The user grips an indicator electrode by its head, and plugs two leads into it. Design that head. Heights are from the top end of the electrode's glass tube.

- Glass tube: 8 mm across, with 7 mm of its length available to hold the head.
- Two lead sockets, 4.06 mm across and 5.25 mm long, point to the same side at 4 and 10 mm up. Their barrels start 2 mm from the axis, and their mouths are 7.25 mm from it. A 1 mm solder pin on each runs further in, and meets its wire tail 0.4 mm from the axis.
- The lead plugs are 5.2 mm across. Pushing and pulling them must not load the wires.
- An orange marker closes the top. It has a spigot 3.94 mm across and 3 mm long, under a 7.2 mm flange.
- The electrode is pulled from a greased ground joint by hand.
- Ethanol wiping, some solvent vapour, 5 to 40 °C.
- 2,000 a year, two to an instrument.

This is a handle and a connector housing in one, moulded in ABS so that it also insulates the two leads from each other.

It is a round shell, 56 mm high to give the fingers a hold, and 14.9 mm across at the foot. The bore starts at 8.3 mm, slips over the 8 mm glass and is glued there. It narrows to 7 mm toward the top, so the core draws out from below.

The wall is about 3.3 mm thick beside the sockets. It holds well over half of each socket's 5.25 mm length in glue, so a pull on a plug goes into the plastic and not into the wires. The outside there is 7.3 mm from the axis, almost level with the sockets' mouths.

The two 4.1 mm holes are 11 and 17 mm above the foot. At that 6 mm spacing the 5.2 mm plugs have 0.8 mm between them. I drill the holes after moulding, which keeps the mould free of slides.

A 4 mm hole in the top takes the marker's spigot.

The part in build123d (millimetres):

```python
"""Electrode head. Z = 0 is its foot, 7 mm below the top end of the glass tube."""

from build123d import *

CUT = Mode.SUBTRACT
HEAD_D = 14.5
HEAD_H = 56
LEAD_ZS = (11, 17)
CABLE_D = 4


def spun(skin):
    """A round body from the (r, z) corners of its skin, bottom to top; a third number rounds a corner."""
    corners = [(0, skin[0][1])] * bool(skin[0][0]) + [c[:2] for c in skin] + [(0, skin[-1][1])] * bool(skin[-1][0])
    with BuildPart() as body:
        with BuildSketch(Plane.XZ) as section:
            Polygon(*corners, align=None)
            for r, z, radius in (c for c in skin if len(c) == 3):
                fillet(section.vertices().sort_by_distance((r, z, 0))[0], radius)
        revolve(axis=Axis.Z)
    return body.part


def hollow(outer, *rooms):
    with BuildPart() as body:
        add(spun(outer))
        for room in rooms:
            add(spun(room), mode=CUT)
    return body.part


def rod(d, z0, z1, x=0, y=0):
    return Pos(x, y, min(z0, z1)) * Solid.make_cylinder(d / 2, abs(z1 - z0))


TO_REAR = Rot(-90, 0, 0)


def make_generator_head():
    return hollow([(HEAD_D / 2 + 0.2, 0), (HEAD_D / 2 - 0.4, HEAD_H, 2.5), (2, HEAD_H)],
                  [(4.15, 0), (3.5, HEAD_H - 3), (CABLE_D / 2, HEAD_H - 3), (CABLE_D / 2, HEAD_H)])


with BuildPart() as head:
    add(make_generator_head())
    add([Pos(0, 0, z) * TO_REAR * rod(CABLE_D + 0.1, 0, 10) for z in LEAD_ZS], mode=CUT)  # holes for the two lead sockets

result = head.part
```
